Crews must be able to lift camera and electronics out of the drone as one unit. You are designing the plate that carries them. Stations x run aft, y is from the centreline.

It rests on the sills of two frames, each 4 mm thick. The one at x = 62 has an opening 100 mm wide, the one at x = 215 an opening 132 mm wide. Both are open upward. M3 threaded blocks below take it at x = 54, y = ±41 and x = 223, y = ±60; each block is 12 mm long in x.

The camera stands on four M3 rubber mounts at x = 108 and 166, y = ±41. Its lens, 62 mm across, points down through the plate at x = 137 and moves a little on the mounts. Four M3 pillars for the electronics stand at x = 78 and 200, y = ±42.

Payload is 1.2 kg and electronics 0.2 kg, at up to 4 g: about 55 N.

I use 3 mm plywood, cut by laser and varnished. It is light, and it needs only an outline and holes.

The plate runs from x = 48 to 229, so it covers the threaded blocks at both ends. It is 99 mm wide in front and 131 mm behind, which leaves 0.5 mm to each side of the frame openings. Those widths run straight past the frames before the taper starts, so the openings also guide the plate sideways as it drops in.

The lens hole is 68 mm, which gives the lens 3 mm all round to swing on its mounts. This is the weakest section: 115 − 68 = 47 mm of width remain. At 4 g it carries about 1.2 N m on a modulus of 47 x 3² / 6 = 70 mm³, so 17 MPa, well below what plywood bears in bending.

Twelve 3.4 mm holes take the M3 screws. Only the four at the blocks are undone to lift the unit out.

The part in FreeCAD (millimetres):

```python
"""Camera deck. Lifts out through the hatch with camera and avionics."""

import FreeCAD as App
import Part
from FreeCAD import Vector

RIB_PLY, FRAME_PLY = 3, 4
FRAMES = (62, 215, 385, 520, 592, 672)
CAMERA_X = 137
DAMPERS = [(CAMERA_X + x, y) for x in (-29, 29) for y in (-41, 41)]
PILLARS = [(x, y) for x in (78, 200) for y in (-42, 42)]
CLEAT = (12, 14, 12)
CLEATS = [(x + way * (FRAME_PLY + CLEAT[0]) / 2, side * y) for x, way, y in ((FRAMES[0], -1, 41), (FRAMES[1], 1, 60)) for side in (-1, 1)]

x0, x1 = CLEATS[0][0] - CLEAT[0] / 2, CLEATS[-1][0] + CLEAT[0] / 2
half = [(x0, 49.5), (x0 + 20, 49.5), (x1 - 20, 65.5), (x1, 65.5)]
outline = [Vector(x, -y, 0) for x, y in half] + [Vector(x, y, 0) for x, y in half[::-1]]
deck = Part.Face(Part.makePolygon(outline + outline[:1])).extrude(Vector(0, 0, RIB_PLY))

holes = [Part.makeCylinder(34, RIB_PLY + 2, Vector(CAMERA_X, 0, -1))]
holes += [Part.makeCylinder(1.7, RIB_PLY + 2, Vector(x, y, -1)) for x, y in DAMPERS + PILLARS + CLEATS]
deck = deck.cut(holes)

result = deck
Part.show(result)
```
